The lens of a quadcopter's camera, with a 155 degree view, needs a soft surround that takes knocks and comes off by hand; 2,000 a year. Measured forward from the camera's tilt axis along the lens, the body's front face, 14.7 mm wide and 23.3 high, is at 5.5 mm, the lens barrel of 13.6 mm diameter runs from there to 14.5, and a push-on filter of 15 mm diameter covers it from 12.1 to 15.1. The camera runs warm, and it tilts between fixed guards whose inner faces are 12.6 mm to each side of the lens axis.

Anything ahead of the filter would show in so wide a view, so the hood ends flush with it, at 15.1 mm. Behind, it starts 0.1 mm off the camera's face.

It is TPU, moulded along the lens axis. Walls of about 1.3 to 1.6 mm surround a hollow, and the front is 3.3 mm thick, where knocks land. The mouth is 15.2 mm, so a filter can be pushed on with the hood in place. It can't be pulled off that way: it sits flush, with 0.1 mm round it and nothing to grip, and the shallow recess below stops 1.2 mm short of the mouth. Pull the hood instead: after 0.3 mm the ribs inside it meet the filter's back and bring it off too. The hood then goes back first, and the filter after it.

For a fit by hand I use three ribs inside, 1.2 mm wide, that pinch the barrel by 0.4 mm on its diameter. They have a lead-in at the rear. Ribs give way more evenly than a full bore would.

Five slots of 1.2 x 4.2 mm in the top let warm air out, and a slide forms them. A small ear on each side reaches 12.1 mm from the axis, 0.5 mm short of the guards.

The part in build123d (millimetres):

```python
"""Camera hood. The origin is where the lens axis crosses the tilt axis; forward along the lens is -y, and z is up."""

from math import radians, tan
from build123d import *

DRAFT = 0.7
LENS_D = 13.6
FILTER_D = 15
FILTER_Y = (-12.1, -15.1)
HOOD_SECTIONS = [  # y, corners (x, z, radius); it ends flush with the filter, out of the lens's view
    (-5.6, [(5.9, -12.6, 1.5), (10.7, -7, 2), (10.7, 6.7, 4), (6.6, 12.4, 7)]),
    (-12.5, [(5.8, -12.5, 1.5), (10.55, -6.9, 2), (10.55, 6.6, 4), (6.5, 12.25, 7)]),
    (FILTER_Y[1], [(5.6, -12.4, 1.5), (8.7, -6.6, 2), (8.7, 5.6, 4), (5.4, 11.2, 6)])]
HOOD_ROOM, HOOD_ROOM_L, HOOD_BEVEL = [(5.1, -11.3, 0.6), (9.1, -6.4, 0.6), (9.1, 6.1, 2.5), (5.8, 10.8, 5.5)], 6.2, 0.5
HOOD_MOUTH = FILTER_D + 0.2
HOOD_RIBS, HOOD_RIB_W, HOOD_GRIP, HOOD_LEAD_IN = (25, 155, 270), 1.2, 0.4, 0.8  # three ribs grip the lens barrel
HOOD_VENTS, HOOD_VENT_PITCH, HOOD_VENT, HOOD_VENT_Y = 5, 2.4, (1.2, 4.2), -10.2
HOOD_EAR, HOOD_NOTCH = (1.4, 2.6, 6.2), (6, 2.6, 0.6)


def pair(x, y):
    """A place and its mirror image across the centre line."""
    return [(x, y), (-x, y)]


def flipped(corners):
    return [(-x, y, r) for x, y, r in reversed(corners)]


def symmetric(half):
    return half + [c for c in flipped(half) if c[0]]


def rounded(corners, plane=Plane.XY):
    """A polygon with a radius at each corner; a radius shrinks where its sides are too short for it."""
    if sum(a[0] * b[1] - b[0] * a[1] for a, b in zip(corners, corners[1:] + corners[:1])) < 0:
        corners = corners[::-1]
    points = [Vector(x, y) for x, y, _ in corners]
    ways = [((points[k - 1] - p).normalized(), (points[(k + 1) % len(points)] - p).normalized()) for k, p in enumerate(points)]
    halves = [radians(a.get_angle(b)) / 2 for a, b in ways]
    wanted = [c[2] / tan(h) for c, h in zip(corners, halves)]
    share = [min(1, 0.98 * (p - points[k - 1]).length / max(wanted[k] + wanted[k - 1], 1e-9)) for k, p in enumerate(points)]
    legs = [w * min(share[k], share[(k + 1) % len(points)]) for k, w in enumerate(wanted)]
    edges = []
    for k, (p, (back, on), leg) in enumerate(zip(points, ways, legs)):
        edges.append(Edge.make_line(points[k - 1] + ways[k - 1][1] * legs[k - 1], p + back * leg))
        if leg > 1e-6:
            edges.append(Edge.make_tangent_arc(p + back * leg, -back, p + on * leg))
    return Face(Wire(edges)).transform_shape(plane.reverse_transform)


def hood_room():
    """Round the lens barrel, less the ribs that grip it."""
    rear, grip = HOOD_SECTIONS[0][0], (LENS_D - HOOD_GRIP) / 2
    front, outside = rear - HOOD_ROOM_L, -HOOD_ROOM[0][1] + 1
    with BuildPart() as room:
        extrude(rounded(symmetric(HOOD_ROOM), Plane.XZ.offset(-rear)), HOOD_ROOM_L, taper=DRAFT)
        for angle in HOOD_RIBS:
            with BuildSketch(Plane.XY.rotated((0, -angle, 0))):
                Polygon((grip + HOOD_LEAD_IN, rear), (grip + 0.05, rear - 2 * HOOD_LEAD_IN), (grip, front), (outside, front), (outside, rear), align=None)
            extrude(amount=HOOD_RIB_W / 2, both=True, mode=Mode.SUBTRACT)
    return room.part


def hood_mouth():
    with BuildPart() as mouth:
        with BuildSketch(Plane.XZ.offset(HOOD_ROOM_L - HOOD_SECTIONS[0][0])):
            Circle(HOOD_MOUTH / 2)
        extrude(amount=HOOD_ROOM_L, taper=-DRAFT)
    return mouth.part


def hood_vents(length):
    with BuildPart() as vents:
        with BuildSketch(Plane.XY.offset(HOOD_ROOM[-1][1] - 1)):
            with Locations((0, HOOD_VENT_Y)), GridLocations(HOOD_VENT_PITCH, 0, HOOD_VENTS, 1):
                RectangleRounded(*HOOD_VENT, 0.15)
        extrude(amount=length)
    return vents.part


(rear, edge), front = HOOD_SECTIONS[0], HOOD_SECTIONS[-1][0]
with BuildPart() as hood:
    loft([rounded(symmetric(corners), Plane.XZ.offset(-y)) for y, corners in HOOD_SECTIONS], ruled=True)
    chamfer(hood.faces().sort_by(Axis.Y)[-1].edges(), HOOD_BEVEL)
    with BuildSketch(Plane.XZ.offset(HOOD_BEVEL - rear)):
        with Locations(pair(edge[1][0], 0)):
            RectangleRounded(2 * HOOD_EAR[0], HOOD_EAR[1], 0.6)
    extrude(amount=HOOD_EAR[2], taper=3)
    add([hood_room(), hood_mouth(), hood_vents(4)], mode=Mode.SUBTRACT)
    with Locations((0, front, (edge[0][1] - HOOD_MOUTH / 2) / 2)):
        Box(HOOD_NOTCH[0], 2 * HOOD_NOTCH[2], HOOD_NOTCH[1], mode=Mode.SUBTRACT)

result = hood.part
```
